Standing axle for a twin-rim track wheel that turns on two taper roller bearings.

- Datum: the wheel's middle. All distances are to each side.
- Bearing inner rings: 50 mm bore, from 71.75 to 94.75 mm. At one end only, a 1 mm shim pack, 50.2 mm inside, lies on the inner side of the ring and sets the end float.
- Seal collars: 50 mm bore, pressed on, from 94.75 to 128 mm.
- Side plates: 20 mm thick, from 128 to 148 mm, with 40 mm bores. Each must be clamped against its collar and come off with hand tools.
- Inside the wheel, the bore between the bearings is 76 mm at its narrowest.
- Load: 59 kN on the wheel, which acts on the axle 91 mm from the middle at each side; with it 29 kN sideways at the tread, 114 mm from the axis.
- Oil inside, mud outside.
- 1,280 a year.

Each plate carries half the load, 29.5 kN, at 138 mm from the middle. The side force adds 29 × 114 / 276 = 12 kN to one of them. The bearing's force acts at 91 mm, so the axle bends with 41.5 kN × 47 mm = 1.95 kN m, or 159 MPa on the 50 mm seat, and at most 163 MPa in the undercuts told below, which are 49.6 mm across. 42CrMo4 leaves room for shocks, as the seats' inner corners aren't sharp.

The axle is turned from bar, 292 mm long. The middle is 58 mm across, and its ends are the shoulders for the inner rings. One shoulder is at 71.75 mm and the other at 70.75 mm, so the shim has its place.

The bearing sets the 58 mm. A 32210 allows no more at its inner ring's small face, or its cage rubs; a middle of 60 mm would be 2 mm over that, and stock shim rings, 62 mm outside, 4 mm over. The shims' designer is therefore asked to cut them from hardened strip, 58 mm outside and 51 mm inside. With the brief's 50.2 mm inside, they would ride on the radius of the seat's undercut, and not lie flat on the shoulder.

The seats are ground to 50.015 mm in one holding, to keep the bearings in line. Sharp corners at their shoulders are more than a grinding wheel can cut, and bending would start cracks there. So each of the two corners has an undercut DIN 509-F1x0.2. Its radius is 1 mm, and it leaves the shoulder flat from 53.2 mm out to 58 mm, for ring or shims. The seats stop at 127 mm, 1 mm short of the plates, so that each plate presses on its collar and not on the axle.

The 40 mm ends stop 2 mm inside the plates' outer faces. An M24 thread, 44 mm deep, in each end takes a bolt whose washer clamps plate, collar and bearing to the shoulder.

The part in CadQuery (millimetres):

```python
"""Axle."""

import math
import cadquery as cq

LEAD = 1  # lead-in chamfer
DRILL_POINT = 140
PLATE_IN = 128
BEARING = (50, 90, 24.75, 23, 19)  # 32210
SEAT_FLOOR = 70
SHIM = (51, 58, 1)  # shoulder and shim stay inside the bearing's cage
AXLE = 58
SPIGOT = 40
AXLE_END = 146
SHAFT_GRIP = 0.015  # m5 shafts
UNDERCUT = (1, 0.2, 2.5, 1.8)  # DIN 509-F1x0.2: radius, depth, length along the seat, height up the shoulder
AXLE_BOLT = 24
AXLE_THREAD = 44
PITCHES = {8: 1.25, 10: 1.5, 12: 1.75, 16: 2, 24: 3}


def tan(degrees):
    return math.tan(math.radians(degrees))


journal = BEARING[0] + SHAFT_GRIP
cone_back = SEAT_FLOOR + BEARING[2]
shoulder = cone_back - BEARING[3]
shim_shoulder = shoulder - SHIM[2]


def tapped(d, depth):
    """A blind tapped hole, drilled three pitches deeper than its thread."""
    pitch = PITCHES[d]
    drill = tap_drill(d, pitch)
    bottom = -depth - 3 * pitch
    return (
        cq.Workplane("XZ")
        .polyline([
            (0, 0), (d / 2, 0), (d / 2, -depth), (drill / 2, -depth),
            (drill / 2, bottom), (0, bottom - drill / 2 / tan(DRILL_POINT / 2)),
        ])
        .close()
        .revolve(360, (0, 0), (0, 1))
    )


def tap_drill(d, pitch):
    return round((d - pitch) * 20) / 20


radius, depth, length, height = UNDERCUT
root_drop = height * tan(8)


def undercut(seat, z):
    """The corners of an undercut, from the shoulder at z out to the seat."""
    floor = seat / 2 - depth
    return [(floor + height, z), (floor, z - root_drop), (floor, z + length - depth / tan(15)), (seat / 2, z + length)]


def axle_end(z):
    """Half the section of one end, from the shoulder at z out to the axis."""
    seat, spigot, step = journal / 2, (SPIGOT - 0.05) / 2, PLATE_IN - 1
    return [
        (AXLE / 2, z),
        *undercut(journal, z),
        (seat, step - LEAD), (seat - LEAD, step),
        (spigot, step),
        (spigot, AXLE_END - LEAD), (spigot - LEAD, AXLE_END),
        (0, AXLE_END),
    ]


near = axle_end(shim_shoulder)
far = [(r, -z) for r, z in reversed(axle_end(shoulder))]

axle = (
    cq.Workplane("XZ")
    .polyline(near + far)
    .close()
    .revolve(360, (0, 0), (0, 1))
)

# the undercuts' roots
axle = axle.edges(
    cq.selectors.NearestToPointSelector((0, 0, shim_shoulder - root_drop))
    + cq.selectors.NearestToPointSelector((0, 0, root_drop - shoulder))
).fillet(radius)

bolt_hole = tapped(AXLE_BOLT, AXLE_THREAD).translate((0, 0, AXLE_END))

result = axle.cut(bolt_hole).cut(bolt_hole.mirror("XY"))
```
